Live axle for one wheel of an outdoor robot, 400 a year. Positions x run outward from the vehicle's centre line.

- Bearings, 12.7 mm bore: x 143.9–151.8 and 187.7–195.6.
- Set-screw collars, 12.7 mm bore: x 132.4–143.4 and 196.1–207.1. In service the inner one comes off first, the sprocket is slid outward and its key lifted out, then the axle is drawn out through both bearings.
- Sprocket, 12.7 mm bore: x 151.8–164.5, driven by a round-ended key 3.175 mm square and 15.9 mm long.
- Wheel flange: a 4 mm steel plate, x 243.5–247.5, bored to suit and welded on. It must sit square.
- Rim: 28 mm centre hole, x 251.5–257.5, to be centred by the axle.

The tyre's middle is at x 253, its radius 127 mm. Worst load: 210 N upward with 126 N sideways at the ground, and 7 N m of torque. Everything but the rim slides on from the inner end.

Bending peaks at the outer bearing: 210 N × 61.4 mm + 126 N × 127 mm = 28.9 N m. In a 12.67 mm shank that is 145 MPa, so S355 has a factor of 2.4 against yield. The axle turns under this load, so the bending reverses at every turn; turned S355 endures about 200 MPa of that, a factor of 1.4 on a smooth shank. The outer collar's screw dents the shank where the stress is 134 MPa, and such a notch can use up the whole margin. That screw must have a brass tip, which spares the shank and still holds the 126 N. The axle is turned, and its seats slip into the 12.7 mm bores.

At the flange the shank grows to a 16 mm neck. The moment there is about 18 N m, 45 MPa beside the weld instead of 90. This reverses too, and a fillet weld stands ±45 MPa for only about a million turns, 800 km under the worst load. So the weld limits the axle's life; if it must last longer, the neck must grow to 20 mm, which halves the stress. The flange is clamped against the back of a 27.8 mm shoulder, which squares it; the same shoulder centres the rim. A 12 mm stub ends the axle.

The closed keyseat, 16 × 3.2 × 1.8 mm, starts 0.5 mm from the inner bearing, where bending stays at about half its peak or less. A 0.6 mm deep flat takes the inner collar's screw, so its burr can't jam the bearing. The axle is painted after welding, with the rim's seat and the whole shank from the inner end to x 208 masked: the outer bearing and collar must pass over all of it, and 0.03 mm of play leaves no room for paint.

The part in CadQuery (millimetres):

```python
"""Axle. Along z from its inner end; flat and keyseat face +y."""

import cadquery as cq

TRACK = 506
T = 3  # sheet
RAIL_X = 147  # middle of the sheet that carries the inner bearing
PILOT_H = 2
SHAFT_L = 20
MOTOR_FACE_X = RAIL_X - T / 2 - T
TOOTH_W, SPROCKET_L = 2.8, 12.7
CHAIN_X = MOTOR_FACE_X + PILOT_H + SHAFT_L - TOOTH_W / 2
KEY_W = 3.175
KEYWAY_W = 3.2
KEYSEAT_DEPTH = 1.8
KEYSEAT_L, KEY_CLEAR = 16, 0.5  # a closed seat, which stops short of the inner bearing
KEY_X = CHAIN_X + TOOTH_W / 2 - SPROCKET_L + KEY_CLEAR + KEYSEAT_L / 2
AXLE_D, AXLE_PLAY = 12.7, 0.03
AXLE_FROM, AXLE_TO = 131, 264  # its ends, from the robot's middle
STUB_D, AXLE_LEAD = 12, 0.8
SPIGOT_D, SPIGOT_TO = 27.8, 256  # centres the rim; its back squares the flange for welding
NECK_D, NECK_LAND, NECK_TAPER = 16, 6, 4  # carries the flange and its weld
AXLE_FLAT_L, AXLE_FLAT_DEPTH = 8, 0.6  # the inner collar's set screw bears on it, so that its burr clears the bearings
BEARING_FLANGE_W = 1.6
SHIM = (13, 19, 0.5)  # DIN 988; it keeps the collar off the outer ring
COLLAR_W = 11
FLANGE_T = 4
AXLE_FLAT_X = RAIL_X - T / 2 - BEARING_FLANGE_W - SHIM[2] - COLLAR_W / 2
KEYSEAT_FLOOR = (AXLE_D - AXLE_PLAY) / 2 - KEYSEAT_DEPTH
RIM_T = 1.5
RIM_NUT_H = 4  # thin nuts keep the rim's halves together when the wheel is off its flange
FLANGE_X = TRACK / 2 - RIM_T - RIM_NUT_H - FLANGE_T


def axle_profile():
    """Corners (radius, distance from the robot's middle), from the inner end: bearing seats, neck, spigot, stub."""
    shank, neck, spigot, stub = (AXLE_D - AXLE_PLAY) / 2, NECK_D / 2, SPIGOT_D / 2, STUB_D / 2
    land, shoulder = FLANGE_X - NECK_LAND, FLANGE_X + FLANGE_T
    return [(shank - AXLE_LEAD, AXLE_FROM), (shank, AXLE_FROM + AXLE_LEAD), (shank, land - NECK_TAPER), (neck, land), (neck, shoulder), (spigot, shoulder),
            (spigot, SPIGOT_TO - AXLE_LEAD), (spigot - AXLE_LEAD, SPIGOT_TO), (stub, SPIGOT_TO), (stub, AXLE_TO - AXLE_LEAD), (stub - AXLE_LEAD, AXLE_TO)]


flat = (
    cq.Workplane("XY")
    .box(AXLE_D, 2 * AXLE_FLAT_DEPTH, AXLE_FLAT_L)
    .translate((0, (AXLE_D - AXLE_PLAY) / 2, AXLE_FLAT_X - AXLE_FROM))
)
keyseat = (
    cq.Workplane("ZX", origin=(0, KEYSEAT_FLOOR, KEY_X - AXLE_FROM))
    .slot2D(KEYSEAT_L, KEYWAY_W)
    .extrude(KEY_W)
)
axle = (
    cq.Workplane("XZ")
    .polyline([(r, x - AXLE_FROM) for r, x in [(0, AXLE_FROM), *axle_profile(), (0, AXLE_TO)]])
    .close()
    .revolve(360, (0, 0, 0), (0, 1, 0))
    .cut(flat)
    .cut(keyseat)
)

result = axle
```
